An equipment box on a test rover stands on four posts, but its floor is only 1.5 mm aluminium sheet. Two of these parts lie on the floor inside, welded to it, and carry the load from the walls to the posts.

- Floor: 395 mm between front and rear wall, with 2 mm bends along both, so 391 mm is flat.
- Posts: two under each part, 97 mm in front of the floor's middle and 83 behind it. M8 × 20 screws come from inside, pass the floor and need at least 9 mm of thread in the post.
- Load: the box weighs 7 kg. At 3 g that is 103 N on each part, mostly at the walls.
- Equipment stands beside them, so up to 50 mm of width is free.
- Two a year.

The flat floor ends 112 mm behind the rear post. Half the load there bends the part with 52 × 112 = 5.8 N m. Across the screw's 9 mm hole, a 40 mm strip of the bare floor would see about 500 MPa. A flat bar of 40 by 8 mm sees 18 MPa there. Its rear end sags up to 0.7 mm: 0.2 from the overhang itself, and 0.5 because the bar also bends between the posts and so tilts at the rear one.

The screws cap the thickness: 20 − 8 − 1.5 leaves 10.5 mm of thread in the post, and at 10 mm thick it would fall below the 9 required. The length is the full 391 mm of flat floor, so the bar ends 2 mm short of each wall and doesn't ride up on the bends.

6061-T6 plate is stiff and can be welded to the aluminium floor. The bar needs welds at both ends: the walls pull the floor's edges down, away from the bar, and with the screws alone the bare sheet would carry them. The outline is a rectangle with two 9 mm holes, cut by laser in one pass. The holes are off centre, as the posts are, so the bar has a front and a rear end.

The part in OpenSCAD (millimetres):

```openscad
// Box bearer.

$fn = 96;
eps = 0.01;

WHEELBASE = 1250;
ARM_BOLT_Y = 90;
BOX_D = 398;
BOX_T = 1.5;
BOX_BEND = 2;
BEARER_W = 40;
BEARER_T = 8;
BOX_Y = 632;
BOX_POSTS_Y = [for (y = [-ARM_BOLT_Y, ARM_BOLT_Y]) WHEELBASE / 2 - BOX_Y + y];
CLEAR_M8 = 9;

module block(width, depth, z0, z1) {
    translate([-width / 2, -depth / 2, z0])
        cube([width, depth, z1 - z0]);
}

difference() {
    block(BEARER_W, BOX_D - 2 * (BOX_T + BOX_BEND), 0, BEARER_T);
    for (y = BOX_POSTS_Y)
        translate([0, y, -eps])
            cylinder(d = CLEAR_M8, h = BEARER_T + 2 * eps);
}
```
